Grit from the main would score the rubber disc of a reducing valve. Supply water passes inward through four windows in a plastic frame, and a strainer must cover them. Heights are from the lower edge of the windows.
- Windows: 15.8 mm high, in a 25 mm cylinder, with 3.4 mm posts between them.
- Upper seat: a 25.6 mm spigot from 14.8 to 16.8 mm, ending at a shoulder.
- Lower end: two opposite barbs, each spanning 16° and 26.4 mm across, with their tops at −1.0 mm. The strainer is pushed on from below over these and must stay on without tools or fasteners.
- Outside: the frame goes into the body through a 33.2 mm bore.
- Stop grit of 0.8 mm and larger. Keep at least 360 mm² open to the windows, three times the valve's throat.
- Drinking water to 70 °C. Woven wire cannot be made in house.
- 60,000 a year.

Without woven wire, the openings are punched: 0.6 × 3.5 mm slots in 0.3 mm stainless 304 sheet. The slot is twice as wide as the sheet is thick, which a die can keep up. The strip is cut off, rolled into a sleeve and seam welded.

There are four rows of 71 slots, 284 in all; the place of the 72nd is left plain for the seam. Each slot opens 2.0 mm², together about 570 mm². Where posts lie behind them some are lost, and about 480 mm² remains. The rows lie within the height of the windows.

The sleeve is 26.3 mm outside and 25.7 mm inside, an easy fit on the 25.6 mm spigot. Over the barbs it has to grow 0.7 mm in one direction only. A thin ring does this by going oval, with little force, and then springs back round above them. At 17.6 mm long it has 0.2 mm of play between shoulder and barbs.

The part in CadQuery (millimetres):

```python
"""Strainer. Heights count from the sleeve's lower edge, which sits 0.9 mm below that of the windows."""

import cadquery as cq

STRAINER_D = 26.3
STRAINER_T = 0.3
STRAINER_H = 17.6
MESH_W, MESH_L, MESH_AROUND, MESH_ROWS, MESH_STEP = 0.6, 3.5, 72, 4, 4  # slotted sheet with the openings of 30 mesh wire cloth


def flat_ring(outer, inner, thickness):
    return cq.Workplane("XY").circle(outer / 2).circle(inner / 2).extrude(thickness)


def mesh_slots():
    """(Degrees from the seam, height) of the strainer's slots."""
    return [(360 / MESH_AROUND * k, STRAINER_H / 2 + (row - (MESH_ROWS - 1) / 2) * MESH_STEP) for row in range(MESH_ROWS) for k in range(1, MESH_AROUND)]


slot = (
    cq.Workplane("YZ", origin=(STRAINER_D / 2, 0, 0))
    .slot2D(MESH_L, MESH_W, 90)
    .extrude(2 * STRAINER_T, both=True)
)
slots = cq.Compound.makeCompound(
    [slot.val().moved(cq.Location((0, 0, z), (0, 0, 1), angle)) for angle, z in mesh_slots()]
)
strainer = flat_ring(STRAINER_D, STRAINER_D - 2 * STRAINER_T, STRAINER_H).cut(cq.Workplane(obj=slots))

result = strainer
```
